Cover the open left side of a crawler's track, so that stones stay out from between belt and beam. 40 a year.

Datum: the front fixing boss, on the beam's outer face. Two more bosses follow 218 and 436 mm rearward. All are threaded M8 and stand 7 mm proud.

- The belt's inner face runs 138 mm above and 70 below the datum. In front it curves at 104 mm radius about an axis 80 forward and 34 up. A blow can push that axis, and the curve with it, 18 mm rearward.
- The belt's edge is 19 mm outside the beam's face; nothing may pass it.
- Guide horns hang 18 mm from the upper run, starting 29 mm inside the beam's face.
- Roller screws, 34 mm below the datum, must stay reachable.
- A spanner comes slanting in from 140 to 250 mm rearward, above 75 mm up.

Cover from about 120 mm forward to 540 rearward. It works in gritty water, and hands touch it.

A long thin cover that grit scours would soon lose its paint, so I choose 3 mm 304 sheet, laser-cut, folded once and passivated.

It is 674 mm long and 146 high. The three 9 mm holes lie near its lower edge, which leaves the upper edge free over a great length. A 28 mm fold along the top stiffens that edge. The fold ends 11 mm short of the guide horns and 6 mm under the belt.

In front the belt curves down, and a full-height edge would touch it. There the fold stops and the sheet is cut lower, so it stays 8 mm clear of the curve even when a blow has pushed that back. An opening 128 mm wide and 64 deep lets the spanner in. The bottom edge stays above the roller screws' heads.

The outer face lies 10 mm from the beam, so the M8 heads also stay inside the belt's edge. Cut edges are broken 0.3 mm for the hands.

CAD program (CadQuery, mm):

```python
"""Left guard."""

import cadquery as cq

CLEAR = {3: 3.2, 5: 5.5, 6: 6.6, 8: 9, 10: 11, 12: 13.5, 16: 17, 20: 20.5, 24: 24.5, 30: 30.5}
EDGE_BREAK = 0.3  # on cut edges that a hand meets; sheets too long for the tumbler get it from the brush, at the bench
GUARD_X, GUARD_T, GUARD_Y, GUARD_Z, GUARD_NOTCH = 386, 3, (-152, 522), (92, 238), (104, 232)
GUARD_BOLTS = [(-28 + 218 * i, 106) for i in range(3)]


def outline(points, depth):
    """A plate along x with a polygon's shape in y and z; a third number rounds that corner."""
    plate = cq.Workplane("YZ").polyline([p[:2] for p in points]).close().extrude(depth)
    for p in points:
        if len(p) > 2:
            plate = plate.edges(cq.selectors.NearestToPointSelector((depth / 2, p[0], p[1]))).fillet(p[2])
    return plate


def make_left_guard(edge=EDGE_BREAK):
    """The track's side cover, with an opening for the spanner. The brief's datum lies at x = 376, y = -28, z = 106; x points outward, y rearward, z up."""
    (y0, y1), (z0, z1), (n0, n1) = GUARD_Y, GUARD_Z, GUARD_NOTCH
    side = [(-72, z1), (-72, z1 - 13), (y0, z1 - 22, 8), (y0, z0 + 44, 25), (y0 + 66, z0, 25), (y1 - 44, z0, 10), (y1, z0 + 80, 20), (y1, z1), (n1, z1), (n1, 174, 8), (n0, 174, 8), (n0, z1)]

    # the bend starts here on the side and on the top
    bend_x, bend_z = GUARD_X - GUARD_T - 8, z1 - GUARD_T - 8
    part = (
        cq.Workplane("XZ", origin=(0, y1, 0))
        .moveTo(GUARD_X, z0)
        .lineTo(GUARD_X, bend_z)
        .tangentArcPoint((bend_x, z1), relative=False)
        .lineTo(GUARD_X - 28, z1)
        .lineTo(GUARD_X - 28, z1 - GUARD_T)
        .lineTo(bend_x, z1 - GUARD_T)
        .tangentArcPoint((GUARD_X - GUARD_T, bend_z), relative=False)
        .lineTo(GUARD_X - GUARD_T, z0)
        .close()
        .extrude(y1 - y0)
        .intersect(outline(side, GUARD_X))
    )

    if edge:
        # the rims of both skins: no edges across the sheet, no bend lines
        part = (
            part.edges()
            .filter(lambda e: abs(e.Length() - GUARD_T) > 0.01)
            .filter(lambda e: abs(e.Center().x - bend_x) > 0.01 and abs(e.Center().z - bend_z) > 0.01)
            .chamfer(edge)
        )

    bolts = (
        cq.Workplane("YZ", origin=(GUARD_X, 0, 0))
        .pushPoints(GUARD_BOLTS)
        .circle(CLEAR[8] / 2)
        .extrude(-GUARD_T)
    )
    return part.cut(bolts)


result = make_left_guard()
```
